In the wrist of a robot arm the output bearing sits in front of the joint's housing, and this case has to carry it there. Heights count from the housing's nose face, plus inward.

- Housing: 100 mm outside, nose bore 93 mm, 11 deep.
- Bearing 50 x 80 x 13, from -14 to -1. A ring nut, thread 83 x 1, clamps it from -21 to -14.
- Output flange: 87.9 mm, turns from -33 to -22. The next link's rim, 97 mm across, turns in front of -27.
- A hub of 60 mm turns inside, up to 2; behind it a gear cup of 63.5 mm.
- Circular spline: 85 mm, bears at 24; twelve M4 screws on a 75 circle reach 7.5 mm in.
- Gear cover: skirt bore 85, from 17 to 24.

Tilting moment is 150 N m. The outside is visible, fitters need a mark that lines it up with the housing, and the joint is IP54. Quantity: 400 a year.

The bearing lies outside the housing, so the case itself becomes the visible barrel there. I turn it from 6061-T6 with a 100 mm band from -26 to -0.5, flush with the housing. The last 0.5 mm stays open, so the band never bears on the cast nose. Two notches at that seam line it up with the housing.

At the front a skirt reaches 5 mm past the nut. Its 89.5 mm bore leaves 0.8 mm round the turning flange and hides the gap to the nut and seal. It ends 1 mm from the next link.

Behind the seam a 92.88 mm collar centres the case in the nose, with an O-ring. From 9 mm on the outside is 84.92, for the cover's skirt and a second O-ring. The 67 mm inside clears the gear cup by 1.75 mm.

The worst M4 screw sees 4 x 150 / (12 x 0.075) = 670 N, and 3 N m of torque clamps it with about 3.7 kN.

The part in CadQuery (millimetres):

```python
"""Small reducer case."""

import math
import cadquery as cq

SEAM = 1  # running gap to the next link; half as much stays open at the nose
LEAD_IN = 0.5
CAST_PLAY = 0.12  # the collar is this much under the nose's bore
COVER_PLAY = 0.08  # and the rear end under the bore of the gear cover's skirt; the cover is screwed down while the rotor is turned, so that the gear centres itself
O_GROOVE = dict(depth=1.5, width=2.8, land=1.5)  # squeezes an O-ring of 2 mm cord by a quarter
PITCH = {3: 0.5, 4: 0.7, 5: 0.8, 6: 1, 8: 1.25, 10: 1.5, 12: 1.75, 14: 2}

R = 50  # nose and barrel
BAND = 26  # length of the reducer case that shows as a ring
PILOT, PILOT_DEPTH = 88, 6  # neck joint: pilot, its depth, screws
NECK_M = 5
FLANGE_WEB = 6  # output flange: under the neck screws' heads
RACE = (50, 80, 13)  # crossed roller bearing with a split outer ring: bore, outside, width
NUT = (83, 1)  # thread of the nut that shuts the outer ring
SEAL = (60, 72, 7)  # nose seal, in that nut: bore, outside, width
CASE = (93, 9)  # collar of the reducer case: diameter, end
OUT_WEB = 3  # reducer output behind the inner ring
GEAR_SIZE = 25  # strain wave component set, cup type, high torque, with the sizes of the CSG-2A series
SPLINE = (85, 10)  # circular spline: outside, width
SPLINE_PCD = 75
SPLINE_SCREW = (4, 20)
CUP = 22  # flexspline: its face to the circular spline's
COVER_RIM = 7  # gear cover: thickness of its rim
SPLINE_SCREWS = 12
NUT_RELIEF = 3
MARK = (3, 7, 0.8)  # zero marks on each side of a seam: width, length, depth

# heights along the axis
REACH_OUT = PILOT_DEPTH + BAND + SEAM  # output flange's face to the nose
FLANGE = FLANGE_WEB + NECK_M
NUT_START = FLANGE + SEAM - REACH_OUT
RACE_START = NUT_START + SEAL[2]
RACE_END = RACE_START + RACE[2]
CUP_FACE = RACE_END + OUT_WEB
TEETH = GEAR_SIZE * 2.54
SPLINE_START = CUP_FACE + CUP
SPLINE_END = SPLINE_START + SPLINE[1]
RIM_END = SPLINE_END + COVER_RIM


def chamfered(corners):
    """The points of an outline of (diameter, z) or (diameter, z, chamfer), as (radius, z)."""
    points = []
    for k, (d, z, *size) in enumerate(corners):
        if not size:
            points.append((d / 2, z))
            continue
        for d2, z2, *_ in (corners[k - 1], corners[(k + 1) % len(corners)]):
            share = size[0] / math.hypot((d2 - d) / 2, z2 - z)
            points.append((d / 2 + (d2 - d) / 2 * share, z + (z2 - z) * share))
    return points


def half_section(corners):
    """The sketch that a round piece is revolved from."""
    return cq.Workplane("XZ").polyline(chamfered(corners)).close()


def ring_section(bore, outside, start, end):
    return half_section([(bore, start), (outside, start), (outside, end), (bore, end)])


def spigot_groove(pilot):
    """An O-ring's groove in a spigot that begins at z = 0: diameter of its mouth and bottom, start and end."""
    return pilot, pilot - 2 * O_GROOVE["depth"], O_GROOVE["land"], O_GROOVE["land"] + O_GROOVE["width"]


def collar_end_groove(pilot, end):
    """The same in a spigot that ends at that height."""
    mouth, bottom, near, far = spigot_groove(pilot)
    return mouth, bottom, end - far, end - near


def reducer_case_outline(thread_d):
    """Collar for the nose, seat of the circular spline, room for the cup, seat of the outer ring and the nut's thread."""
    collar, end, body, room = CASE[0] - CAST_PLAY, CASE[1], SPLINE[0] - COVER_PLAY, math.ceil(TEETH) + 3
    skirt = PILOT + 1.5  # over the output flange
    return [
        (thread_d, NUT_START, LEAD_IN),
        (skirt, NUT_START),
        (skirt, -BAND, LEAD_IN),
        (2 * R, -BAND, LEAD_IN),
        (2 * R, -SEAM / 2, LEAD_IN),
        (collar, -SEAM / 2),
        (collar, end, LEAD_IN),
        (body, end),
        (body, SPLINE_START, LEAD_IN),
        (room, SPLINE_START, LEAD_IN),
        (room, CUP_FACE + 1),
        (SEAL[1], CUP_FACE + 1),
        (SEAL[1], RACE_END),
        (RACE[1], RACE_END),
        (RACE[1], RACE_START + NUT_RELIEF, 0.3),
        (thread_d, RACE_START + NUT_RELIEF),
    ]


def case_grooves():
    """For the O-rings in the nose and under the gear cover's skirt."""
    return [collar_end_groove(*CASE), collar_end_groove(SPLINE[0], SPLINE_START)]


def nut_relief():
    d, pitch = NUT
    return d - pitch, d + 0.4, RACE_START + 0.5, RACE_START + NUT_RELIEF


def spline_screw_seat():
    return RIM_END - SPLINE_SCREW[0] - 0.5


def case_thread():
    m, length = SPLINE_SCREW
    return length - (spline_screw_seat() - SPLINE_START) + 2 * PITCH[m]


part = half_section(reducer_case_outline(NUT[0])).revolve(360, (0, 0, 0), (0, 1, 0))
for groove in (*case_grooves(), nut_relief()):
    part = part.cut(ring_section(*groove).revolve(360, (0, 0, 0), (0, 1, 0)))

# blind threads, drilled three pitches deeper
m, depth = SPLINE_SCREW[0], case_thread()
part = (
    part.copyWorkplane(cq.Workplane("XY", origin=(0, 0, SPLINE_START)))
    .polarArray(SPLINE_PCD / 2, 0, 360, SPLINE_SCREWS)
    .hole(m, depth)
    .polarArray(SPLINE_PCD / 2, 0, 360, SPLINE_SCREWS)
    .hole(m - PITCH[m], depth + 3 * PITCH[m])
)

# zero marks
part = (
    part.copyWorkplane(cq.Workplane("XY", origin=(0, 0, -SEAM / 2)))
    .polarArray(R - MARK[2] + MARK[0] / 2, 90, 360, 2)
    .hole(*MARK[:2])
)

result = part
```
